This piece carries the swinging fuse holder of an outdoor cutout and passes 100 A from it to the lower terminal. 100,000 a year.

Datum: the axis of the holder's two pivot stubs; x toward the fuse, z up, y across.
- Stubs: 13 mm across, ends at y = ±38. The holder hangs in from above when open, and its 28 mm wide lifting band passes between the supports.
- Drums on the holder: radius 19 mm, y = 27 to 30.7 each side. They are sectors, not full rounds: when closed, the full radius runs from 112° to 170°, counted from x toward z. As the holder opens to hang, they turn forward by 147°. Hold them down when closed, against the arc's upward recoil; release them when open.
- Mounting tab above: 24 mm wide, front end at x = −50, face at z = 41, 3/8 inch bolt at x = −63, two peg holes 5.4 mm across and 3 mm deep at (−9, 7) and (9, −7) from it.
- Terminal strap below, on the same bolt: 36 mm wide, top at z = 36.
- Two contact fingers, 9 mm wide, at y = ±21.5: seat at z = 41, 3 mm rivets at x = −35 and −27, 60 N each.

Support, recoil stop and conductor meet in one shape with many walls, so I cast it in brass in a metal die. It parts at y = 0, with one sand core for the room inside.

Each cheek is 5 mm thick, with a rim round a slot 13.8 mm wide for the 13 mm stub. The slots are open at the top so the holder can be lifted out. What holds it when closed is a concave shoulder inside each cheek, 0.7 mm off the drum. It takes the recoil away from the fingers.

The roof runs back into a 5 mm seat plate between tab and strap. Two cast pegs, 5 mm across and 2.5 mm high, enter the tab and stop the hinge from turning on its single bolt. Below, a channel 36.4 mm wide and 3 mm deep keys the strap.

Only the seats of strap and fingers are milled, because the current crosses there. The throat is 31 mm wide for the 28 mm band.

The part in CadQuery (millimetres):

```python
"""Hinge."""

import math
import cadquery as cq

DRAFT = 2
TAB_W = 24
TAB_Z = 139
TAB_END = 70
BOLT_X = 57
BOLT_HOLE = 10.5
PEGS = [(-9, -7), (9, 7)]
PEG_D = 5
PEG_H = 2.5
PIVOT_X, PIVOT_Z = 120, -180
STUB_D = 13
STUB_PLAY = 0.8
CHEEK_IN, CHEEK_OUT, HAUNCH_IN, FOOT_IN, THROAT = 31.5, 36.5, 25, 21, 15.5
ROOF_Z, ROOF_T, ROOF_TOP, ROOF_BACK, FOOT_Z, FOOT_T = 41, 5, 47.5, -43, -24.5, 4
SEAT_Z, SEAT_T, KERB_TOP, HINGE_BOLT = -TAB_Z - PIVOT_Z, 5, 51, BOLT_X - PIVOT_X
HINGE_DRAFT, POCKET_PLAY = 1.5, 1
SLOT_R, SLOT_Z = (STUB_D + STUB_PLAY) / 2 - CHEEK_IN * math.tan(math.radians(HINGE_DRAFT)), STUB_PLAY / 2
CHEEK = [(-39, ROOF_TOP, 2.5), (-39, 30, 4), (-25, 9, 20), (-14, -13, 12), (17, -17, 12), (19.5, 33, 2.2), (14, 33, 2.2),
         (12.5, 19, 2), (5.5, 12, 2.5), (6.8, 7, 4), (SLOT_R, 3, 3), (SLOT_R, SLOT_Z - SLOT_R, SLOT_R),
         (-SLOT_R, SLOT_Z - SLOT_R, SLOT_R), (-SLOT_R, 1.5, 3), (-9, 9, 6), (-9, ROOF_TOP, 6)]
CHEEK_RIB = [(-37.5, 31, 2.2), (-17.5, 9.5, 2.2), (-13.5, 13, 2.2), (-33.5, 34.5, 2.2)]
SLOT_RIM = [(-12, 4, 2), (-12, -11.5, 11), (14.5, -11.5, 12), (16.8, 35), (0, 35), (0, 4)]
APRON_X, APRON = -12.8, [(19, ROOF_TOP), (19, 28, 3), (28, 19), (28, ROOF_TOP)]  # its outline is (y, z)
HAUNCH = [(-56, ROOF_TOP, 3), (-56, 31, 3), (-30, 29, 3), (-30, ROOF_TOP, 3)]
KERB = [(-66, KERB_TOP, 2), (-66, 38, 2), (-40, 38, 2), (-40, KERB_TOP, 2)]
TONGUE = [(-79, 42), (-79, 34), (-50, 34), (-50, 42)]
FOOT = [(-6, -9), (2, -16, 3), (1, FOOT_Z, 3), (17, FOOT_Z, 3), (17, 0), (10, 0), (10, -9)]
RIVET_HOLE = 3.1
RIVET_X = (-35, -27)
FINGER_Y = 21.5
RIVETS = [(x, y) for y in (-FINGER_Y, FINGER_Y) for x in RIVET_X]
PAD_X, PAD_OUT, PAD_H, CHANNEL_H, CHANNEL_PLAY = (-40.5, -22.5), 26.5, 0.7, 3, 0.2  # milled seats of fingers and strap
DRUM_R = 19
DRUM_IN = 27
SHOULDER_X, SHOULDER_Z, SHOULDER_PLAY = -19, 10, 0.7
STRAP_W = 36


def outline(sketch, corners, inset=0):
    """A counterclockwise polygon of (x, y) or (x, y, radius) corners, its sides moved inward by the inset."""
    points = [cq.Vector(*c[:2]) for c in corners]
    last = None
    for i, corner in enumerate(corners):
        before = (points[i] - points[i - 1]).normalized()
        after = (points[(i + 1) % len(points)] - points[i]).normalized()
        turn = math.atan2(before.cross(after).z, before.dot(after))
        tip = points[i] + (after - before) * (inset / math.sin(turn))
        radius = corner[2] - math.copysign(inset, turn) if len(corner) > 2 else 0
        reach = radius * math.tan(abs(turn) / 2)
        start, end = tip - before * reach, tip + after * reach
        if last is None:
            sketch = sketch.moveTo(start.x, start.y)
        elif (start - last).Length > 1e-6:
            sketch = sketch.lineTo(start.x, start.y)
        if radius:
            middle = tip + (after - before).normalized() * (radius / math.cos(turn / 2) - radius)
            sketch = sketch.threePointArc((middle.x, middle.y), (end.x, end.y))
        last = end
    return sketch.close()


def drafted(corners, width, angle=DRAFT, edge=0):
    """A side view, cast to its width with draft both ways from the parting at y = 0."""
    slope = math.tan(math.radians(angle))
    wires = [outline(cq.Workplane("XZ", origin=(0, -y, 0)), corners, y * slope).val() for y in (0, width / 2)]
    half = cq.Workplane(obj=cq.Solid.makeLoft(wires, True))
    if edge:
        half = half.faces("<Y").edges().fillet(edge)
    return half.mirror("XZ", union=True)


def block(x, y, z):
    """A box between pairs of limits."""
    return cq.Workplane().box(x[1] - x[0], y[1] - y[0], z[1] - z[0], centered=False).translate((x[0], y[0], z[0]))


def hinge_core():
    """The room between the cheeks, the throat for the lifting band and the mounting tab's pocket."""
    back, front, bottom, top = -90, 30, -35, 62
    half, foot, seat, channel = TAB_W / 2 + POCKET_PLAY, FOOT_Z + FOOT_T, SEAT_Z - SEAT_T, STRAP_W / 2 + CHANNEL_PLAY
    # Inside each cheek: the shoulder over the drum, the apron before the finger, the finger's pad and a web behind it
    bosses = (
        block((SHOULDER_X, -STUB_D / 2), (DRUM_IN, CHEEK_IN), (SHOULDER_Z, ROOF_TOP))
        .cut(cq.Workplane("XZ").circle(DRUM_R + SHOULDER_PLAY).extrude(-CHEEK_OUT))
        .union(outline(cq.Workplane("YZ", origin=(APRON_X, 0, 0)), APRON).extrude(-STUB_D / 2 - APRON_X))
        .union(block(PAD_X, (THROAT, PAD_OUT), (ROOF_Z, ROOF_TOP)))
        .union(block((ROOF_BACK, RIVET_X[0]), (PAD_OUT + 2.5, CHEEK_IN), (29, ROOF_TOP)))
        .mirror("XZ", union=True)
    )
    pegs = (
        cq.Workplane("XY", origin=(HINGE_BOLT, 0, SEAT_Z))
        .pushPoints([(x, -y) for x, y in PEGS])
        .circle(PEG_D / 2)
        .extrude(PEG_H, taper=math.degrees(math.atan(0.2 / PEG_H)))
    )
    pocket = (
        block((back, TAB_END + POCKET_PLAY - PIVOT_X), (-half, half), (SEAT_Z, top - 2))
        .edges("not <X").fillet(1.5)
        .cut(pegs)
    )
    room = (
        block((ROOF_BACK, front), (-CHEEK_IN, CHEEK_IN), (foot, ROOF_Z + PAD_H))
        .edges("|X").fillet(0.9)
    )
    throat = outline(
        cq.Workplane("XY"),
        [(front, THROAT), (ROOF_BACK, THROAT, 9), (ROOF_BACK, -THROAT, 9), (front, -THROAT)],
    ).extrude(top)
    # The arch behind, with the channel that keys the terminal strap
    arch = outline(
        cq.Workplane("YZ", origin=(back, 0, 0)),
        [(0, bottom), (FOOT_IN, bottom), (FOOT_IN, foot), (HAUNCH_IN, foot), (HAUNCH_IN, seat - CHANNEL_H, 2),
         (channel, seat - CHANNEL_H), (channel, seat), (0, seat)],
    ).extrude(front - back).mirror("XZ", union=True)
    # Level seats for the rivets' heads
    seats = (
        cq.Workplane("XY", origin=(0, 0, ROOF_Z + ROOF_T))
        .pushPoints([(sum(RIVET_X) / 2, y) for y in (-FINGER_Y, FINGER_Y)])
        .slot2D(RIVET_X[1] - RIVET_X[0] + 6, 6)
        .extrude(10)
    )
    return pocket.union(room).union(throat).union(arch).cut(bosses).union(seats)


def hinge_body():
    """Each cheek's slot opens upward behind a horn; the feet flank the hanging tube."""
    return (
        drafted(CHEEK, 2 * CHEEK_OUT + 3, HINGE_DRAFT)
        .intersect(drafted(SLOT_RIM, 2 * CHEEK_OUT + 2, HINGE_DRAFT))
        .union(drafted(CHEEK, 2 * CHEEK_OUT, HINGE_DRAFT, edge=1))
        .union(drafted(HAUNCH, 64, HINGE_DRAFT, edge=1.5))
        .union(drafted(KERB, 34, edge=1))
        .union(drafted(TONGUE, TAB_W - 2))
        .union(drafted(FOOT, 2 * CHEEK_OUT - 1, HINGE_DRAFT))
        .union(drafted(CHEEK_RIB, 2 * CHEEK_OUT + 3, HINGE_DRAFT, edge=1))
    )


result = (
    hinge_body()
    .cut(hinge_core())
    .copyWorkplane(cq.Workplane("XY", origin=(0, 0, SEAT_Z)))
    .pushPoints([(HINGE_BOLT, 0)])
    .hole(BOLT_HOLE, SEAT_T)
    .copyWorkplane(cq.Workplane("XY", origin=(0, 0, ROOF_Z + ROOF_T)))
    .pushPoints(RIVETS)
    .hole(RIVET_HOLE, ROOF_T)
)
```
